- Closes the opening in a robot's upper arm through which its shoulder screws and connectors are reached. People work beside it, so it lies flush.
- Datum: a flat recess floor, z = 0. Outline: half circle of 63.5 mm radius, then sides to a straight edge at x = 64, 123 mm long, corners 12 mm. The recess is 0.4 mm larger all round.
- The outside continues the arm's face: about 11 mm above the floor at the centre, nearly flat for 39 mm to each side, then falling 1 in 4. Along the middle it drops to about 7.5 mm at the round end and 10.5 mm at the straight edge.
- M2.5 threads in 8 mm lugs at (-52, 0) and (51, ±51).
- A soft gasket, 4 mm wide and 1.5 mm thick, lies under the edge and wants 1 mm of height. Inside it, past a 5 mm ledge, there is free depth of 10 mm below the floor.
- IP54; 1,000 a year, coloured to match the arm.

The curved outside and 1,000 pieces a year suit a moulding. PC-ABS is tough and is coloured through, so it needs no paint.

The shell is 2.2 mm thick, and its edges have 1.5° of draft. Under each screw a foot of 5.6 mm stands on the lug, while the rim ends 1 mm above the floor. So the feet, not the fitter, set the gasket's squeeze. The heads sink into wells of 5.2 mm.

The screws are up to 115 mm apart, and a bare shell would bow between them and let the gasket go slack. Two ribs run from screw to screw, and five cross ribs carry the rim between. They reach 8 mm down into the opening, where there is depth to spare, and slope up toward the ledge and lugs to clear them; the cross rib beside the straight edge lies within that slope, and reaches only about 5 mm. They are 1.1 mm thick at the tip and about 1.5 at the root, two thirds of the wall, to keep sink marks faint.

The part in CadQuery (millimetres):

```python
"""Shoulder cover."""

import math
import cadquery as cq

UPPER_ARM_LENGTH = 470
ARM_SEAM = 85  # J2 and J3, from the middle plane

# The upper arm's beam
BEAM_ENDS = ((0, 74.9), (UPPER_ARM_LENGTH, 58.2))
BEAM_BAND = (39, 30)
BEAM_FACET = 0.25
BEAM_EDGE = 12
BEAM_ROOF = ((-85, 164.5), (0, 179), (85, 186.5), (170, 187.5), (260, 187.5), (345, 187.5), (410, 187), (470, 180.5), (540, 164))

SHELL = 2.2
SHELL_DRAFT = 1.5
COVER_M, WELL_D, WELL_WALL, FOOT_D = 2.5, 5.2, 1.4, 5.6
LEDGE = 5
LUG_D = 8
GASKET_T = 1.5
GASKET_ROOM = 1
COVER_RIB_DEPTH, COVER_RIB_RAMP = 8, 12  # the upper arm's covers have ribs that reach into their windows
ARM_COVER_TILT = 6


def floor_at(x, y, way, tilt=0):
    """The floor of a cover's recess on a flat link; its x axis points to the cover's straight edge."""
    out, turn = math.copysign(1, y), math.radians(tilt)
    return cq.Plane((x, y, 0), (way * math.cos(turn), out * math.sin(turn), 0), (-way * math.sin(turn), out * math.cos(turn), 0))


COVER_FLOOR = floor_at(0, -168, 1, ARM_COVER_TILT)
COVER_R, COVER_EDGE, COVER_HALF, COVER_CORNER = 63.5, 64, 61.5, 12
COVER_SCREWS = ((-52, 0), (51, 51), (51, -51))
COVER_RIBS = (-34, -14, 6, 26, 51)
CAP_TAPER = 0.012
WELL_FLOOR = 2
CAP_RIB = 1.1
CLEARANCE = {2: 2.4, 2.5: 2.9, 3: 3.4, 4: 4.5, 5: 5.5, 6: 6.6}


def turned(profile):
    """Bodies turned about the screws' axes from a half section of (radius, z)."""
    body = cq.Workplane("XZ").polyline(profile).close().revolve(360, (0, 0, 0), (0, 1, 0)).val()
    return cq.Workplane("XY").pushPoints(COVER_SCREWS).eachpoint(lambda loc: body.moved(loc))


def rods(z0, z1, r0, r1=None):
    """A cylinder or cone at each screw."""
    return turned([(0, z0), (r0, z0), (r1 or r0, z1), (0, z1)])


RUN_OUT, PRINT = 125, 25  # barrels are drawn past their ends, and cut to length


def roof_section(x, height):
    """Across a flat link: a slightly crowned band between two facets."""
    (x0, r0), (x1, _) = BEAM_ENDS
    band = BEAM_BAND[0] + (BEAM_BAND[1] - BEAM_BAND[0]) * (x - x0) / (x1 - x0)
    reach, crown, ease = r0 + 20, band / 40, 2.5
    fall = lambda z: height - crown - BEAM_FACET * (z - band)
    side = height - crown + ease / 20
    turn = 2 * math.atan((height - side) / (band - ease))  # the crown's slope at its ends
    return (
        cq.Workplane(cq.Plane((x, 0, 0), (0, 0, 1), (1, 0, 0)))
        .moveTo(-reach, 0)
        .lineTo(-reach, fall(reach))
        .lineTo(-band - ease, fall(band + ease))
        .spline([(ease - band, side)], tangents=[(1, BEAM_FACET), (math.cos(turn), math.sin(turn))], includeCurrent=True)
        .threePointArc((0, height), (band - ease, side))
        .spline([(band + ease, fall(band + ease))], tangents=[(math.cos(turn), -math.sin(turn)), (1, -BEAM_FACET)], includeCurrent=True)
        .lineTo(reach, fall(reach))
        .lineTo(reach, 0)
        .close()
        .val()
    )


def beam_slab(wall=0):
    """A flat link's outline, from the seam to its outer face."""
    (x0, r0), (x1, r1) = [(x, r - wall) for x, r in BEAM_ENDS]
    lean = (r0 - r1) / (x1 - x0)
    (ax, az), (bx, bz) = [(x + r * lean, r * math.sqrt(1 - lean**2)) for x, r in ((x0, r0), (x1, r1))]
    roof = cq.Solid.makeLoft([roof_section(x, height - wall) for x, height in BEAM_ROOF])
    return (
        cq.Workplane("XZ")
        .workplane(offset=ARM_SEAM - PRINT + 1)
        .moveTo(ax, az)
        .threePointArc((x0 - r0, 0), (ax, -az))
        .lineTo(bx, -bz)
        .threePointArc((x1 + r1, 0), (bx, bz))
        .close()
        .extrude(RUN_OUT + PRINT)
        .intersect(cq.Workplane(obj=roof).clean(), clean=True)
        .faces("not %BSPLINE")
        .edges("%BSPLINE")
        .fillet(max(BEAM_EDGE - wall, 2.5))
    )


def cover_outline(inset, z):
    r, edge, half = COVER_R - inset, COVER_EDGE - inset, COVER_HALF - inset
    slope = math.atan2(r - half, edge)
    cut = max(COVER_CORNER - inset, 2) * math.tan((math.pi / 2 - slope) / 2)  # from a corner to the ends of its round
    x, y = edge - cut * math.cos(slope), half + cut * math.sin(slope)
    return (
        cq.Workplane("XY", origin=(0, 0, z))
        .moveTo(0, r)
        .threePointArc((-r, 0), (0, -r))
        .lineTo(x, -y)
        .tangentArcPoint((edge, cut - half), relative=False)
        .lineTo(edge, half - cut)
        .tangentArcPoint((x, y), relative=False)
        .close()
        .val()
    )


def well_walls(z, top):
    """The tubes round the sunk screws, from their floor at z."""
    r = WELL_D / 2 + WELL_WALL
    return rods(z, top, r, r + (top - z) * CAP_TAPER)


def wells(z, top):
    """The room for sunk screws whose heads lie WELL_FLOOR above z."""
    hole, head = CLEARANCE[COVER_M] / 2, z + WELL_FLOOR
    return turned([(0, z - 3), (hole, z - 3), (hole, head), (WELL_D / 2, head), (WELL_D / 2 + (top - head) * CAP_TAPER, top), (0, top)])


def drafted(inset, z0, z1):
    """A cover's outline, leaning in from z0 to z1."""
    lean = math.tan(math.radians(SHELL_DRAFT))
    return cq.Workplane(obj=cq.Solid.makeLoft([cover_outline(inset + lean * (z - GASKET_ROOM), z) for z in (z0, z1)], True))


def cover_skin(wall=0):
    """The link's outer face, as the cover lies in it."""
    return cq.Workplane(obj=beam_slab(wall).val().moved(cq.Location(COVER_FLOOR).inverse))


def cover_room():
    return (
        drafted(SHELL, -2, 20)
        .intersect(cover_skin(SHELL), clean=True)
        .cut(well_walls(GASKET_ROOM - 0.2, 20))
        .cut(rods(0, GASKET_ROOM, FOOT_D / 2))
    )


def rib(a, b):
    """An upright rib from a to b; it thickens upward."""
    high, foot = COVER_RIB_DEPTH + 20, CAP_RIB / 2
    head = foot + high * CAP_TAPER
    dx, dy = b[0] - a[0], b[1] - a[1]
    return (
        cq.Workplane("YZ")
        .polyline([(-foot, -1), (foot, -1), (head, high + 1), (-head, high + 1)])
        .close()
        .extrude(math.hypot(dx, dy))
        .rotate((0, 0, 0), (0, 0, 1), math.degrees(math.atan2(dy, dx)))
        .translate((a[0], a[1], -COVER_RIB_DEPTH))
    )


def cover_ribs():
    """Two ribs from screw to screw, and cross ribs that carry the rim between them; all rise clear of the ledge and its lugs."""
    (x0, _), (x1, y1), _ = COVER_SCREWS
    lines = [((x0, 0), (x1, way * y1)) for way in (1, -1)] + [((x, -COVER_R), (x, COVER_R)) for x in COVER_RIBS]
    ramp = cq.Solid.makeLoft([cover_outline(LEDGE + COVER_RIB_RAMP, -COVER_RIB_DEPTH), cover_outline(LEDGE, GASKET_T)], True)
    room = (
        cq.Workplane(obj=ramp)
        .union(drafted(SHELL / 2, GASKET_T, 20))
        .intersect(cover_skin(SHELL / 2), clean=True)
        .cut(rods(-COVER_RIB_DEPTH, GASKET_ROOM, LUG_D / 2 + COVER_RIB_RAMP, LUG_D / 2))
    )
    ribs = rib(*lines[0])
    for a, b in lines[1:]:
        ribs = ribs.union(rib(a, b))
    return ribs.intersect(room, clean=True)


def make_cover():
    return (
        drafted(0, GASKET_ROOM, 21)
        .intersect(cover_skin(), clean=True)
        .union(rods(0, GASKET_ROOM + 0.5, FOOT_D / 2 + 0.5))
        .union(rods(GASKET_ROOM - 0.3, GASKET_ROOM + 0.5, WELL_D / 2 + WELL_WALL + 0.2))
        .cut(cover_room())
        .union(cover_ribs())
        .cut(wells(0, 22))
    )


result = make_cover()
```
